On the front axle of a toy car sits a pinion that a crown gear drives from above. Its seat on the axle is 2.8 mm across, with a straight knurl whose crests stand 0.04 mm proud, and ends at a 3.5 mm shoulder, 2.6 mm from the crown gear's axis. The crown gear has 13 teeth of module 0.6 between radii of 4.0 and 4.9 mm; its pitch plane lies 3.6 mm above the axle, its tooth tips 0.3 mm below that plane and their roots 1.0 mm above it. The depth of mesh changes by nearly half a millimetre as the car is set down or lifted. The box round the gears has its floor 4.5 mm below the axle and its wall about 5.5 mm from the crown gear's axis. Torque is normally up to 3 mN·m, and 24 if a child holds the wheels; 50,000 pinions are wanted each year.

A pitch plane 3.6 mm away and module 0.6 give 12 teeth. Over its tips the pinion is 8.4 mm across, so it clears the floor by 0.3 mm; one more tooth would touch.

The mesh depth varies, so each tooth ends in a dome 0.1 mm high that slides off the crown gear's tips instead of catching on them, and the flanks are thinned for 0.2 mm of backlash. A width of 2.3 mm reaches from the shoulder past the crown gear's teeth to their outer edge at 4.9 mm, and stays clear of the wall.

I mould it in acetal, which runs dry against another plastic gear. The bore is 2.78 mm, a light press on the knurled seat, with lead-ins at both ends, so it can be pressed on either way round. The teeth if a child holds the wheels at full motor torque are to be tested.

The part in FreeCAD (millimetres):

```python
"""Pinion. The axle runs along z; z = 0 is the end away from the shoulder, 4.9 mm from the crown gear's axis."""

from math import acos, cos, pi, radians, sin, tan
import FreeCAD as App
import Part
from FreeCAD import Vector

GEAR_GRIP = 0.02
PRESS_FLARE = tan(radians(20))  # the lead-in of a pressed bore is steep, and leaves a face for the shoulder
LEAD_IN = 0.3
PRESSURE = 20.0
FINAL_MODULE = 0.6
PINION_TEETH = 12
PINION_W = 2.3
PINION_BACKLASH = 0.2
PINION_DOME = 0.1
AXLE_JOURNALS = (2.8, 3.5)  # the axle's diameters: under the pinion, and at the shoulder that stops it


def polar(r, angle):
    return Vector(r * cos(angle), r * sin(angle), 0)


def bore(d, z0, z1, lead=LEAD_IN, flare=1.0):
    """A hole from z0 up to z1, with a lead-in at either mouth."""
    r = d / 2
    mouth = r + flare * lead
    points = [(0, z0), (mouth, z0), (r, z0 + lead), (r, z1 - lead), (mouth, z1), (0, z1), (0, z0)]
    profile = Part.Face(Part.makePolygon([Vector(x, 0, z) for x, z in points]))
    return profile.revolve(Vector(0, 0, 0), Vector(0, 0, 1), 360)


def spur_outline(module, teeth, backlash, dome=0.0):
    """Involute teeth, the first on +x; the last of their height may be a dome."""
    pitch = module * teeth / 2
    base, tip, root = pitch * cos(radians(PRESSURE)), pitch + module - dome, pitch - 1.25 * module
    involute = lambda r: tan(acos(min(base / r, 1))) - acos(min(base / r, 1))
    half = lambda r: (pi * module / 2 - backlash) / (2 * pitch) + involute(pitch) - involute(r)
    radii = (max(base, root), pitch, tip)
    edges = []
    for k in range(teeth):
        at, step = 2 * pi * k / teeth, 2 * pi / teeth
        if base > root:
            edges.append(Part.makeLine(polar(root, at - half(base)), polar(base, at - half(base))))
        edges.append(Part.Arc(*[polar(r, at - half(r)) for r in radii]).toShape())
        edges.append(Part.Arc(polar(tip, at - half(tip)), polar(tip + dome, at), polar(tip, at + half(tip))).toShape())
        edges.append(Part.Arc(*[polar(r, at + half(r)) for r in reversed(radii)]).toShape())
        if base > root:
            edges.append(Part.makeLine(polar(base, at + half(base)), polar(root, at + half(base))))
        edges.append(Part.makeLine(polar(root, at + half(root)), polar(root, at + step - half(root))))
    return Part.Face(Part.Wire(edges))


gear = spur_outline(FINAL_MODULE, PINION_TEETH, PINION_BACKLASH, PINION_DOME).extrude(Vector(0, 0, PINION_W))
result = gear.cut(bore(AXLE_JOURNALS[0] - GEAR_GRIP, 0, PINION_W, flare=PRESS_FLARE))
Part.show(result)
```
